This piece closes the left wheel well of a robot vacuum from above. Coordinates in mm: x outward from the centreline, y rearward from the axle, z from the floor.

- Well: rim at z 34, x 102 to 147, y −77.5 to 39.5, front outer corner cut off. Bosses for 2.9 mm screws at (98.5, −76.3), (98, 33) and (151, −36); the first and last carry 5.4 mm conical spigots.
- Swing arm: pivots at y −58.8, z 34 on a 27.6 mm journal at x 102 and a 6 mm stub at x 145. Its case, radius 15.5, must stop level. Its 3 mm horn rises at x 124 to 138 and must stop after 28°.
- Tyre: 68 across, x 107 to 123.
- Spring: pulls the horn rearward with 24 N at x 134, z 62. Its rear hook needs an anchor at y 30, where a 2.9 mm screw with a 9 mm washer head keeps it on.
- Clip-in switch, 8.6 × 6, at (125.4, −40.1).
- Shell above: z 69.8.

60,000 a year.

One moulding has to be bearing cap, end stop and spring anchor. PC-ABS is stiff and holds its size, and injection moulding forms all three together. The parting lies at z 34, through the pivot's axis, so the upper half of each bearing is an open saddle that needs no slide.

The roof is 2.2 mm thick at z 52.5. The tyre reaches z 68, so a crown rises round it to z 69.6 and stays open on top; a closed one would not fit under the shell.

A slot in the roof lets the horn through, and its sloped rear end stops the drop at 28°. A small pad under the roof meets the arm's case and ends the rise.

The spring's post is 5.8 mm thick where the hook pulls. Two crossed ribs hold it up to z 57, so the free lever is 5 mm: 24 × 5 = 120 N mm, or about 6 MPa. They also carry the pull into the walls instead of bending the roof. The lengthwise rib's top slopes from z 57 at y 20 to z 55 at y −10: at full drop the horn takes the underside of the 8.2 mm spring down to about z 56 at y −10, so the coils would rub about 1 mm deep on a level rib. The slope clears them by 0.5 mm at y 20 and 0.8 mm at y −10. Two conical sockets find the spigots before the screws go in.

The part in CadQuery (millimetres):

```python
"""Left wheel housing."""

from math import atan2, cos, degrees, hypot, radians, tan
import cadquery as cq

DRAFT = 0.6
WALL = 2.4
PILOT, CLEAR = 2.3, 3.2  # for 2.9 thread-forming screws
LEDGE = 1.4
SHELL_LO = 69.8
WALL_TOP = SHELL_LO - 0.2
PILOT_H = 1.2
MODULE = 0.6
PINION_TEETH = 13
OUTPUT_TEETH = 40
FIRST_GEAR, SECOND_GEAR, THIRD_GEAR = (30, 14), (34, 13), (39, 13)  # teeth of wheel and pinion
LONG_MESHES = [(PINION_TEETH, FIRST_GEAR[0]), (FIRST_GEAR[1], SECOND_GEAR[0]), (SECOND_GEAR[1], THIRD_GEAR[0]), (THIRD_GEAR[1], OUTPUT_TEETH)]  # 51.7 to 1
CASE_R = 15.5
CASE_H = 14
LONG_AXES = [MODULE * sum(map(sum, LONG_MESHES[:k])) / 2 for k in range(5)]
TRACK = 230
TYRE_D = 68
TYRE_W = 16
AXLE_Z, ARM_L = TYRE_D / 2, LONG_AXES[-1]
ARM_X = TRACK / 2 + TYRE_W / 2 + 1
WHEEL_DROP = 28
JOURNAL_D = 27.6
STUB_D = 6
WELL = [(102, -77.5), (142, -77.5), (147, -66), (147, 39.5), (102, 39.5)]
HOUSING_SCREWS = [(98.5, -76.3), (98, 33), (151, -36)]
ROOF_LO, ROOF, EAR_T, SPIGOT_ROOT = 50.3, 52.5, 3.6, 5.4
HORN_T = 3
WHEEL_SPRING_D, WHEEL_SPRING_X, WHEEL_SPRING_Z, ANCHOR_Y = 8.2, 134, 62, 30
ANCHOR_D, ANCHOR_TOP = 5.8, WHEEL_SPRING_Z + WHEEL_SPRING_D / 2 + 0.1
DROP_SWITCH = (125.4, -40.1)
DROP_L = 8.6
DROP_W = 6


def shape(points, r, inset=0):
    """A polygon, drawn in by inset, with its corners rounded."""
    outline = cq.Wire.makePolygon([cq.Vector(x, y, 0) for x, y in points], close=True)
    if inset:
        outline = outline.offset2D(-inset, "intersection")[0]
    return cq.Sketch().face(outline).vertices().fillet(r)


def slot(a, b, d, start, end):
    length, angle = hypot(b[0] - a[0], b[1] - a[1]), degrees(atan2(b[1] - a[1], b[0] - a[0]))
    return (
        cq.Workplane("XY", origin=((a[0] + b[0]) / 2, (a[1] + b[1]) / 2, start))
        .slot2D(length + d, d, angle)
        .extrude(end - start, taper=DRAFT)
    )


def lean(height):
    """How far a drafted face moves over a height."""
    return height * tan(radians(DRAFT))


def block(x0, x1, y0, y1, start, end, r=0, draft=DRAFT):
    sketch = cq.Sketch().rect(x1 - x0, y1 - y0)
    if r:
        sketch = sketch.vertices().fillet(r)
    return (
        cq.Workplane("XY", origin=((x0 + x1) / 2, (y0 + y1) / 2, start))
        .placeSketch(sketch)
        .extrude(end - start, taper=draft)
    )


def posts(points, d, start, end, draft=DRAFT, on="XY"):
    return cq.Workplane(on).workplane(offset=start).pushPoints(points).circle(d / 2).extrude(end - start, taper=draft)


def holes(points, d, start, end, on="XY"):
    return posts(points, d, start, end, 0, on)


def sensor_seat(at, length, width, near, far):
    """A window for a clip-in sensor, with a recess on the far side for its barbs."""
    ledge = near + (LEDGE if far > near else -LEDGE)
    window = cq.Workplane("XY", origin=(*at, near)).rect(length + 0.2, width + 0.2).extrude(far - near)
    recess = cq.Workplane("XY", origin=(*at, ledge)).rect(length + 2, width + 0.2).extrude(far - ledge)
    return window.union(recess)


inner_x, crown_x = WELL[0][0], ARM_X + 2.6

housing = cq.Workplane("XY", origin=(0, 0, AXLE_Z)).placeSketch(shape(WELL, 3)).extrude(ROOF - AXLE_Z, taper=DRAFT)
for (x, y), (u, v) in zip(HOUSING_SCREWS, ((5, 2), (5, 0), (-5, 0))):
    housing = housing.union(slot((x, y), (x + u, y + v), 8.4, AXLE_Z, AXLE_Z + EAR_T))
housing = housing.union(block(inner_x + 0.4, crown_x, -34, 34, ROOF, WALL_TOP, 4))

cavity = (
    cq.Workplane("XY", origin=(0, 0, AXLE_Z))
    .placeSketch(shape(WELL, 1, WALL - 0.1))
    .extrude(ROOF_LO - AXLE_Z, taper=DRAFT)
)
housing = (
    housing.cut(cavity)
    .cut(block(inner_x + 2.7, crown_x - 2.2, -31.8, 31.8, ROOF_LO, WALL_TOP, 2))
    .cut(holes(HOUSING_SCREWS, CLEAR, AXLE_Z, AXLE_Z + EAR_T))
    .cut(posts(HOUSING_SCREWS[::2], SPIGOT_ROOT + 0.1, AXLE_Z, AXLE_Z + PILOT_H, 15))  # for the chassis' two spigots
    .cut(holes([(-ARM_L, AXLE_Z)], JOURNAL_D + 0.25, WELL[0][0] - 4, WELL[0][0] + 4, "YZ"))
    .cut(holes([(-ARM_L, AXLE_Z)], STUB_D + 0.25, WELL[2][0] - 4, WELL[2][0] + 1, "YZ"))
)

# the horn's slot ends the drop; a pad ends the rise
swing = radians(WHEEL_DROP)
slot_end = -ARM_L + (ROOF_LO - AXLE_Z) * tan(swing) + HORN_T / 2 / cos(swing)
horn_slot = (
    cq.Workplane("YZ")
    .workplane(offset=ARM_X - 0.5)
    .polyline([(-ARM_L - 10, ROOF_LO), (slot_end, ROOF_LO), (slot_end + 2.2 * tan(swing) + 0.3, ROOF), (-ARM_L - 10, ROOF)])
    .close()
    .extrude(CASE_H + 1.1)
)
housing = (
    housing.cut(horn_slot)
    .union(block(ARM_X + 3, ARM_X + 5, -8, 0, ROOF_LO, AXLE_Z + CASE_R - lean(3), draft=0))
    .cut(sensor_seat(DROP_SWITCH, DROP_L, DROP_W, ROOF, ROOF_LO))
)

# the spring's post, and ribs that carry its pull into the walls
anchor = [(WHEEL_SPRING_X, ANCHOR_Y)]
spring_room = (
    cq.Workplane("YZ")
    .workplane(offset=WHEEL_SPRING_X - 2)
    .polyline([(20, WHEEL_SPRING_Z - 5), (-10, WHEEL_SPRING_Z), (-10, WHEEL_SPRING_Z - 7)])
    .close()
    .extrude(4)
)
housing = (
    housing.union(posts(anchor, ANCHOR_D + 2 * lean(WHEEL_SPRING_Z - ROOF), ROOF, ANCHOR_TOP))
    .union(block(WHEEL_SPRING_X - 1.2, WHEEL_SPRING_X + 1.2, -10, WELL[3][1] - 0.6, ROOF, WHEEL_SPRING_Z - 5))
    .cut(spring_room)  # room for the spring, which the horn pulls down at full drop
    .union(block(crown_x - 1, WELL[3][0] - 0.6, ANCHOR_Y - 1, ANCHOR_Y + 1, ROOF, WHEEL_SPRING_Z - 5))
    .cut(holes(anchor, PILOT, ROOF + 2, ANCHOR_TOP))
)

result = housing
```
